A knurled steel wheel, 130 mm across, turns behind an arch in the side plate of our welding roller stand. Close that arch so that no fingertip gets in: no gap may exceed 4 mm.

Measure from the middle of the plate's foot, on its flat outer face. The arch is 140 mm wide and 166 high, round above and open to the base plate below. Welds 5 mm high run along the foot, from 70 mm outward on both sides. M4 threads sit at ±81 mm, 17 and 169 mm up. The wheel's end screw stops 3.5 mm behind the face. Stay within 160 mm of the middle and below 220 mm, to keep off the axle heads.

Scale must be cleared from the arch now and then. Expect knocks, spatter and grinding dust. We need 1,000 a year.

Nothing stands out of the arch, so a flat sheet can close it. I use 1.21 mm DC01, laser cut with its holes in one go and powder-coated; it needs no bend.

The main panel is 180 × 170 mm. It overlaps the arch by 20 mm at each side and by 12 at the top. If it went straight down to the base, it would ride up on the welds, so its lower edge stops at 8 mm, 3 above them. That alone would leave an 8 mm slot across the arch. A tongue 134 mm wide therefore reaches on down between the welds. It leaves 3 mm to each weld and 3 mm to the base, inside the 4 mm allowed.

Four 4.5 mm holes take M4 screws, and with these out the whole arch is free for cleaning. The panel's corners are rounded by 9 mm about the holes' centres, so no sharp corner sticks out.

The model, in OpenSCAD:

```openscad
// Nip guard. Drawn lying flat, from the middle of the side plate's foot: y is up, and z points out from the plate's outer face.

$fn = 96;
eps = 0.01;

SHEET_T = 1.21;
PLATE_R = 1;  // corners of cut plates
CLEAR = [[2, 2.4], [3, 3.4], [4, 4.5], [5, 5.5], [6, 6.6], [8, 9], [12, 13.5]];  // clearance holes, ISO 273
ARCH_W = 140;
WELD_LEG = 5;
GUARD_M = 4;
NIP_GUARD_W = 180;
NIP_GUARD_H = 170;
NIP_GUARD_GAP = 3;  // to base and welds; no fingertip passes, ISO 13857
NIP_GUARD_Z = WELD_LEG + NIP_GUARD_GAP + NIP_GUARD_H / 2;  // above the base
NIP_TONGUE_W = ARCH_W - 2 * NIP_GUARD_GAP;
NIP_GUARD_EDGE = 9;
NIP_SCREWS = [
    for (u = [-1, 1], v = [-1, 1])
        [u * (NIP_GUARD_W / 2 - NIP_GUARD_EDGE), NIP_GUARD_Z + v * (NIP_GUARD_H / 2 - NIP_GUARD_EDGE)]
];

module oblong(u0, u1, v0, v1, r = 0) {
    translate([u0 + r, v0 + r])
        offset(r = r)
            square([u1 - u0 - 2 * r, v1 - v0 - 2 * r]);
}

module centred(w, h, r = 0, at = [0, 0]) {
    oblong(at[0] - w / 2, at[0] + w / 2, at[1] - h / 2, at[1] + h / 2, r);
}

module guard() {
    difference() {
        linear_extrude(SHEET_T)
            union() {
                centred(NIP_GUARD_W, NIP_GUARD_H, NIP_GUARD_EDGE, [0, NIP_GUARD_Z]);
                oblong(-NIP_TONGUE_W / 2, NIP_TONGUE_W / 2, NIP_GUARD_GAP, NIP_GUARD_Z, PLATE_R);
            }
        for (p = NIP_SCREWS)
            translate([p[0], p[1], -eps])
                cylinder(h = SHEET_T + 2 * eps, d = lookup(GUARD_M, CLEAR));
    }
}

guard();
```
